- Inner half of a robot's drive gearbox, the right-hand one seen from ahead (the robot's own left), which is also its suspension arm. 60 a year.
- Datum: axle axis; u rearward, v up, w inward from the joint with the outer half.
- Bearings: 6005 at (0, 0), w 25 to 37; 6202 at (-66, 0), w 25 to 36; 6004 at (-118.8, 0), w 29 to 41; pivot 6204 at (-275, 85), w 30 to 44.
- Gear tips: radius 54.3 about the axle, 45 about the layshaft.
- Motor: flange at w 44, 76 mm spigot 3 long, four M5 on 92 mm; bearing retainer, three M4 on 56 mm.
- Outer half: M6 at (50, ±50), (-46, ±55), (-112, ±46), (-258, 30), (-232, 80); 6 mm dowels at (56, 32), (-162, 0).
- Caster arm under v 11: M10 at u -228 and -288, w 22; 1.15 kN up at u -540.
- Spring: 40 mm wide, 190 N down on v 40 at u 97, w 22, round a 12 mm rod.
- Swing: 2.5° each way about the pivot, where 26 mm rubber rings on the rod stop the tail.
- Nothing below v -70. Grease inside.

Four bearing bores must stay true to each other while the same piece carries wheel, caster and spring. I mill it from 6061-T6, 44 mm thick. At 60 a year a casting would need a pattern and still the same machining.

- The gear room follows the three shafts with radii of 57, 48 and 26 mm. That leaves 2.7 mm round the large gear and 7 mm of wall outside it.
- The floor is 19 mm thick, so the axle and layshaft bearings sink in fully from the joint side. Reliefs 1 mm deep keep their inner rings free.
- The 6004 goes in from the motor side, below the spigot's recess, and stops on a 4 mm rim.
- The caster's load pulls about 1153 × 235/77 = 3.5 kN on the two rear arm screws, one of them in this half. Hence M10 threads 26 mm deep.
- A 20 mm thick tail takes the spring; its 19 mm hole lets the rod stand still while the tail swings.

The model, in CadQuery:

```python
"""Gear lid B. x is the brief's u and y its v; z runs outward from the robot's middle plane, so w = 240 - z."""

import math
import cadquery as cq


def grid(us, vs):
    return [(u, v) for u in us for v in vs]


def ring(d, count, start=0, centre=(0, 0)):
    return [(centre[0] + d / 2 * math.cos(a), centre[1] + d / 2 * math.sin(a)) for a in (math.radians(start + 360 * k / count) for k in range(count))]


CASTER_H = 96
WHEEL_D = 200
AXLE_Z = WHEEL_D / 2
HELIX = 15
FIRST, SECOND = (1, 17, 85), (1.5, 17, 68)  # module, teeth of the pinion, teeth of the gear: 20:1
LAY_Y = -SECOND[0] * (SECOND[1] + SECOND[2]) / 2 / math.cos(math.radians(HELIX))
MOTOR_Y = LAY_Y - FIRST[0] * (FIRST[1] + FIRST[2]) / 2 / math.cos(math.radians(HELIX))
PIVOT_Y = -275
PIVOT_Z = 185
SPRING_Y = 97
LID_FACE = 196
ROOM_IN = 215
SPLIT = 240
SPRING_X, TAIL_Z, TAIL_T = (LID_FACE + SPLIT) / 2, 130, 20
ARM_T = 15
ARM_SCREWS = grid((218, 261), (-228, -288))
ARM_TAP = 26
ARM_TOP, NOSE_R = CASTER_H + ARM_T, 30  # the caster arm lies under the nose of the gearbox
PITCH = {3: 0.5, 4: 0.7, 5: 0.8, 6: 1, 8: 1.25, 10: 1.5, 12: 1.75}
BOTH = (-1, 1)
LEAD_IN = 0.5


def level(z):
    return cq.Workplane("XY", origin=(0, 0, z))


def underside(z):
    """A level seen from below: its normal is -z and its v runs along -y."""
    return cq.Workplane(cq.Plane(origin=(0, 0, z), xDir=(1, 0, 0), normal=(0, 0, -1)))


def outline(points):
    """A sketch through corners (u, v, radius)."""
    corners = [p[:2] for p in points]
    sketch = cq.Sketch().polygon(corners + corners[:1])
    for u, v, radius in points:
        sketch = sketch.reset().vertices(cq.selectors.NearestToPointSelector((u, v, 0))).fillet(radius)
    return sketch.reset()


def bore(plane, spots, d, depth):
    """Plain round cutters along the plane's normal."""
    return plane.pushPoints(spots).circle(d / 2).extrude(depth)


def moved_to(centre, spots):
    return [(centre[0] + u, centre[1] + v) for u, v in spots]


def handed(spots, hand):
    return [(u, hand * v) for u, v in spots]


def sink(plane, spots, *corners):
    """Cutters for holes of that half section (r, z) in the face; z counts along the plane's normal."""
    tool = cq.Workplane("XZ").polyline(corners).close().revolve(360, (0, 0, 0), (0, 1, 0)).val()
    return plane.pushPoints(spots).eachpoint(lambda place: tool.moved(place), True)


def tapped(plane, spots, size, depth):
    """Blind tapped holes, drilled three pitches deeper."""
    core, drilled = (size - PITCH[size]) / 2, depth + 3 * PITCH[size]
    return sink(plane, spots, (0, 0), (size / 2, 0), (size / 2, -depth), (core, -depth), (core, -drilled), (0, -drilled - 0.6 * core))


def seat(plane, spots, d, depth):
    """A bored seat with a lead-in."""
    return sink(plane, spots, (0, 0), (d / 2 + LEAD_IN, 0), (d / 2, -LEAD_IN), (d / 2, -depth), (0, -depth))


BEARINGS = {"6002": (15, 32, 9), "6004": (20, 42, 12), "6005": (25, 47, 12), "6007": (35, 62, 14), "6202": (15, 35, 11), "6204": (20, 47, 14)}
N7_FIT = 0.02
PIVOT_SEAT = (BEARINGS["6204"][1] - N7_FIT, BEARINGS["6204"][2])
RISE, NOSE_LOW, NOSE_END, NOSE_WINDOW = PIVOT_Z - AXLE_Z, ARM_TOP - AXLE_Z, PIVOT_Y - NOSE_R, ([(-194, 46)], 42)
ROCKER = [(64, 64, 12), (-140, 64, 60), (PIVOT_Y + 10, RISE + NOSE_R, NOSE_R), (NOSE_END, RISE + NOSE_R, NOSE_R), (NOSE_END, NOSE_LOW, 3), (-178, NOSE_LOW, 10),
          (-166, -32, 20), (-146, -55, 15), (-70, -64, 100), (64, -64, 14)]
TAIL = [(u, TAIL_Z - AXLE_Z + s * TAIL_T / 2, r) for s, u, r in ((-1, 64, 10), (-1, SPRING_Y + 25, 3), (1, SPRING_Y + 25, 3), (1, 64, 10))]
GEAR_ROOM = ((0, 57), (LAY_Y, 48), (MOTOR_Y, 26))
CASE_SCREWS = [(u, s * v) for u, v in ((50, 50), (-46, 55), (-112, 46)) for s in BOTH] + [(-258, 30), (-232, 80)]
DOWELS = [(56, 32), (-162, 0)]
AXLE_AT, LAY_AT, MOTOR_AT, PIVOT_AT = [(0, 0)], [(LAY_Y, 0)], [(MOTOR_Y, 0)], [(PIVOT_Y, RISE)]
SPIGOT_D = 76
SPIGOT_H = 3
MOTOR_SCREWS = ring(92, 4, 45)
PIVOT_BORE = 38
TAIL_HOLE = 19
PLATE_SCREWS = ring(56, 3, 60)
PLATE_TAP = 9.5


def gear_room():
    room = cq.Workplane("XY")
    for u, radius in GEAR_ROOM:
        room = room.union(bore(level(ROOM_IN), [(u, 0)], 2 * radius, SPLIT - ROOM_IN))
    return room.edges("|Z").filter(lambda e: abs(e.Center().y) > 1).fillet(12)


ARM_SEAT = cq.Workplane("XZ", origin=(0, NOSE_LOW, 0))  # the nose's underside


def make_gear_lid_b():
    """The inner half of the right rocker: it carries the motor and the spring's tail."""
    thickness = SPLIT - LID_FACE
    return (
        level(LID_FACE).placeSketch(outline(ROCKER + TAIL)).extrude(thickness)
        .cut(gear_room())
        .cut(seat(level(ROOM_IN), AXLE_AT, *BEARINGS["6005"][1:]))
        .cut(seat(level(ROOM_IN), LAY_AT, *BEARINGS["6202"][1:]))
        .cut(bore(level(ROOM_IN - BEARINGS["6005"][2] - 1), AXLE_AT, 40, 2))
        .cut(bore(level(ROOM_IN - BEARINGS["6202"][2] - 1), LAY_AT, 29, 2))
        .cut(seat(underside(LID_FACE), MOTOR_AT, SPIGOT_D, SPIGOT_H))
        .cut(seat(underside(LID_FACE + SPIGOT_H), MOTOR_AT, *BEARINGS["6004"][1:]))
        .cut(bore(level(LID_FACE), MOTOR_AT, 36, thickness))
        .cut(seat(underside(LID_FACE), handed(PIVOT_AT, -1), *PIVOT_SEAT))
        .cut(bore(level(LID_FACE), PIVOT_AT, PIVOT_BORE, thickness))
        .cut(tapped(underside(LID_FACE), moved_to(MOTOR_AT[0], MOTOR_SCREWS), 5, 12))
        .cut(tapped(underside(LID_FACE + SPIGOT_H), moved_to(MOTOR_AT[0], PLATE_SCREWS), 4, PLATE_TAP))
        .cut(tapped(level(SPLIT), CASE_SCREWS, 6, 13))
        .cut(seat(level(SPLIT), DOWELS, 6, 10))
        .cut(bore(level(LID_FACE), *NOSE_WINDOW, thickness))
        .cut(bore(cq.Workplane("XZ"), [(SPRING_Y, SPRING_X)], TAIL_HOLE, -RISE))
        .cut(tapped(ARM_SEAT, [(y, x) for x, y in ARM_SCREWS[:2]], 10, ARM_TAP))
    )


result = make_gear_lid_b()
```
